- The iron of a 24 V magnet that releases a motor's holding brake: it must pull an armature plate home against 441 N.
- Datum: rear face z = 0, on a bracket with a 72.2 mm seat; angles from the horizontal.
- Coil: ring 38.2 to 53.8 mm, 11.5 long, dropped in from the front. At 90° a socket 8 wide and 3.7 thick, level with its front, reaches radius 39.
- Six springs, 6 mm across, fitted length 15.15, at radius 31.5 from 0° every 60°. They push the armature, which rests 0.15 off the poles.
- Three M3 screws from the front at 30, 150 and 270°, and three M4 from behind at 90, 210 and 330°, all at radius 31.5.
- A 19 mm shaft turns inside.
- 12,000 a year.

A magnet body wants soft iron in a shape full of grooves. Pressing iron powder gives the coil groove and the socket's slot in one stroke; only holes are drilled, and both faces are ground.

- The body is 72 mm across and 18 long: a 12 mm groove over a 6 mm floor. The floor passes π × 38 × 6 = 716 mm² of flux, matching the inner pole's 719 mm² (23 to 38 mm), so neither chokes the other.
- The outer pole is 9 mm wide. Spring pockets of 6.4 mm lie in its middle and leave 1.3 mm on each side. They are 15 deep, so the springs fit at 15.15 with the gap open.
- The slot is 8.4 wide at its floor and opens by 10° a side, which frees the punch. Below it, 2.6 mm of iron remains over the M4 hole at 90°.
- The bore of 23 mm clears the shaft by 2.

CAD program (CadQuery, mm):

```python
"""Brake body. The magnet's iron: z = 0 lies on the rear bracket, the pole faces look forward."""

import math
import cadquery as cq

LEAD_IN = 0.5
LAND = 0.2
TAP_DRILL = {3: 2.5, 4: 3.3, 5: 4.2}
DRILL_POINT = 140
BRAKE_D = 72
BRAKE_L = 18
BRAKE_BORE = 23
BRAKE_PCR = 31.5
COIL_GROOVE_ID = 38
COIL_GROOVE_OD = 54
COIL_GROOVE_DEPTH = 12
SPRING_ANGLES, SPACER_ANGLES, BRAKE_MOUNT_ANGLES = range(0, 360, 60), (30, 150, 270), (90, 210, 330)
SPRING_POCKET_D = 6.4
SPRING_POCKET = 15
BRAKE_THREAD, BRAKE_HOLE = 8, 10.5
NOSE_SLOT_W = 8.4
NOSE_SLOT_DEPTH = 4.3
NOSE_SLOT_DRAFT = 10


def slope(degrees):
    return math.tan(math.radians(degrees))


def polar(radius, degrees):
    return radius * math.cos(math.radians(degrees)), radius * math.sin(math.radians(degrees))


def circle_of(radius, angles):
    return [polar(radius, a) for a in angles]


def round_body(*points):
    """A round body from its section (radius, z)."""
    return cq.Workplane("XZ").polyline(points).close().revolve(360, (0, 0, 0), (0, 1, 0))


def tapped_hole(size, thread, depth):
    """A blind tapped hole that runs from z = 0 down, with the tap drill's point."""
    r = TAP_DRILL[size] / 2
    return round_body((0, 0), (size / 2, 0), (size / 2, -thread), (r, -thread), (r, -depth), (0, -depth - r / slope(DRILL_POINT / 2)))


def brake_body_blank():
    """A slot through the outer pole, open to its face, takes the coil's nose.

    Pressed edges end in a land, so that the punches have no feather edge."""
    bore, r, groove_floor = BRAKE_BORE / 2, BRAKE_D / 2, BRAKE_L - COIL_GROOVE_DEPTH
    blank = round_body((bore, 0), (r - LAND - LEAD_IN, 0), (r - LAND, LEAD_IN), (r, LEAD_IN), (r, BRAKE_L),
                       (COIL_GROOVE_OD / 2, BRAKE_L), (COIL_GROOVE_OD / 2, groove_floor),
                       (COIL_GROOVE_ID / 2, groove_floor), (COIL_GROOVE_ID / 2, BRAKE_L), (bore, BRAKE_L))

    floor, flare = BRAKE_L - NOSE_SLOT_DEPTH, BRAKE_L * slope(NOSE_SLOT_DRAFT)
    slot = (
        cq.Workplane("XZ", origin=(0, COIL_GROOVE_ID / 2 + 1, 0))
        .polyline([(-NOSE_SLOT_W / 2, floor), (NOSE_SLOT_W / 2, floor),
                   (NOSE_SLOT_W / 2 + flare, floor + BRAKE_L), (-NOSE_SLOT_W / 2 - flare, floor + BRAKE_L)])
        .close()
        .extrude(-BRAKE_D / 2)
    )
    return blank.cut(slot)


body = (
    brake_body_blank()
    .copyWorkplane(cq.Workplane("XY", origin=(0, 0, BRAKE_L)))
    .pushPoints(circle_of(BRAKE_PCR, SPRING_ANGLES))
    .hole(SPRING_POCKET_D, SPRING_POCKET)
)

spacer_hole = tapped_hole(3, BRAKE_THREAD, BRAKE_HOLE)
for x, y in circle_of(BRAKE_PCR, SPACER_ANGLES):
    body = body.cut(spacer_hole.translate((x, y, BRAKE_L)))

mount_hole = tapped_hole(4, BRAKE_THREAD, BRAKE_HOLE).rotate((0, 0, 0), (1, 0, 0), 180)
for x, y in circle_of(BRAKE_PCR, BRAKE_MOUNT_ANGLES):
    body = body.cut(mount_hole.translate((x, y, 0)))

result = body
```
